Each rotor core of a servo motor is a 50 mm pack of 1 mm sheets, and this sheet ends the pack where two cores butt together, so nothing may stand out of its free face. It fits a 26 mm shaft seat with a 4 mm key reaching 14.5 mm from the axis at 0°, carries eight magnets on flats 17.5 mm from the axis, the first at 18.75°, and receives four 2 mm pegs that stand 0.5 mm out of the next sheet on a 16 mm radius, at 41.25° and every 90°. The pegs' places scatter by 0.06 mm, the flux is steady, the sheet's share of peak torque is 0.19 N·m, and 40,000 are needed a year.

Steady flux causes little loss in the iron, so plain DC01 will do, stamped at the same 1 mm as the rest of the pack.

Four round holes of 2 mm would fight the pegs' scatter. I pierce radial slots instead, 2 mm wide and 2.3 mm long. Each peg can then shift 0.15 mm either way along its slot, while the flanks still grip it. Four slots pointing at the axis centre the sheet and stop it turning. They go right through, so the free face stays flat.

The slots lie under the octagon's corners, where the sheet is widest, and leave 16 − 1.15 − 13 = 1.85 mm to the bore. The keyway is 4.1 mm wide and reaches 14.8 mm, which clears the key.

CAD program (CadQuery, mm):

```python
"""Rotor end lamination."""

from math import cos, radians
import cadquery as cq

INTERLOCK_D = 2
ROTOR_INTERLOCK = 16
INTERLOCK_SLOT = 2.3  # length of the radial slots in a pack's last sheet, whose flanks grip the pegs
POLES = 8
SKEW = 7.5
CORE_FLATS, CORE_BORE, ROTOR_GAUGE = 35, 26, 1
KEY = 4
KEYWAY_TOP = 14.8
KEY_PLAY = 0.1
FIRST_POLE = 180 / POLES - SKEW / 2

keyway = cq.Workplane("XY").box(
    KEYWAY_TOP, KEY + KEY_PLAY, ROTOR_GAUGE, centered=(False, True, False)
)

sheet = (
    cq.Workplane("XY")
    .polygon(POLES, CORE_FLATS / cos(radians(180 / POLES)))
    .circle(CORE_BORE / 2)
    .extrude(ROTOR_GAUGE)
    .polarArray(ROTOR_INTERLOCK, 0, 360, POLES // 2)
    .slot2D(INTERLOCK_SLOT, INTERLOCK_D)
    .cutBlind(ROTOR_GAUGE)
    .rotate((0, 0, 0), (0, 0, 1), FIRST_POLE + 180 / POLES)
    .cut(keyway)
)

result = sheet
```
